A monitor arm is bolted to the side of a cabinet's rear post, and tightening the bolts must not dent the post. Please design what goes inside the post at each bolt.

The post is 38.1 mm square S235 tube with a 2 mm wall, part of a welded and powder-coated frame. Two M8 bolts cross it horizontally on its centreline, 1,164 and 1,316 mm above the floor. The arm's bracket lies flat on the outer face, and a 16 mm washer with a lock nut bears on the inner one. The post's holes can be cut to suit you.

Allow for 5 kN of bolt tension. The arm and its computer add roughly 250 N to a bolt. Each post needs two, so 60 a year.

The bolt's tension has to pass from face to face without bending the 2 mm walls, so a spacer as long as the post is wide carries it: 38.1 mm.

The bore is 9 mm, the normal clearance for M8. With a 12.7 mm outside diameter the ring has 63 mm² of section. Under 5.25 kN that is 83 MPa, about a third of the yield of S235. The outside also stays inside the 16 mm washer, so the washer covers its whole end face.

S235 welds to the post at both faces and is coated with it, so the sleeve cannot slip out when a bolt is taken out. Both walls are drilled 12.8 mm to let it through, with a 1.5 mm chamfer outside that takes the weld. The welds are ground flush, so that the bracket and the washer lie flat.

It is sawn from round bar and drilled through.

The model, in CadQuery:

```python
"""Post sleeve. Keeps the arm's bolts from crushing the post."""

import cadquery as cq

TUBE = 38.1
CLEAR = {2.5: 2.9, 3: 3.4, 4: 4.5, 5: 5.5, 6: 6.6, 8: 9}
POST_SLEEVE_D = 12.7

bore = CLEAR[8]
outside = POST_SLEEVE_D
high = TUBE

result = cq.Workplane("XY").circle(outside / 2).circle(bore / 2).extrude(high)
```
